Chain oil for a grapple saw is kept in a length of rectangular steel tube. Both of its ends must be closed; one passes oil to the pump, the other is for draining.

Taken from the tube's centre:
- Tube: 120 × 100 mm outside, 3 mm wall, 6 mm corner radius.
- At work the 120 mm side is upright. In store the tool lies over, and the 100 mm side is upright. Oil should reach the opening in both positions.
- The hose end and the drain plug both have G1/8 threads, 8 and 7 mm long. The hose end has a 14 mm hexagon.
- There is no pressure beyond the oil's own head, but hoses get tugged.
- Oil-tight for years outdoors.
- 300 a year; one pattern for both ends is welcome.

One plate can serve both ends if each has the same threaded hole: a hose end goes into one and a plug into the other.

I cut it by laser from 8 mm S355, to the tube's own outline of 120 × 100 mm with 6 mm corners, and weld it on all round. There is no pressure to speak of; the thickness is for the thread. Tapped straight through, it gives nearly nine turns of G1/8, where plate as thin as the tube's wall would give three.

The hole sits toward one corner, 38 and 30 mm from the centre. That corner is low both at work and in store. At work the hole's middle is 19 mm above the tank's floor, so about half a litre of oil, a sixth of the tank, stays below it, and so does the grit that settles. The drain sits just as high and leaves the same half litre behind: that must be sucked out, grit and all, by a tube through the filler, which is on top when the tool is held as at work.

The thread is drilled and tapped in a jig, and masked when the tank is painted.

CAD program (CadQuery, mm):

```python
"""Tank end."""

import cadquery as cq

G18 = (9.73, 0.907)
TANK_SIZE = (120, 100, 300)
TANK_R = 6
TANK_END_T = 8
TANK_OUTLET = (38, 30)

result = (
    cq.Workplane("XY")
    .box(*TANK_SIZE[:2], TANK_END_T, centered=(True, True, False))
    .edges("|Z")
    .fillet(TANK_R)
    .faces(">Z")
    .workplane(origin=(0, 0, TANK_END_T))
    .pushPoints([TANK_OUTLET])
    .hole(G18[0])
)
```
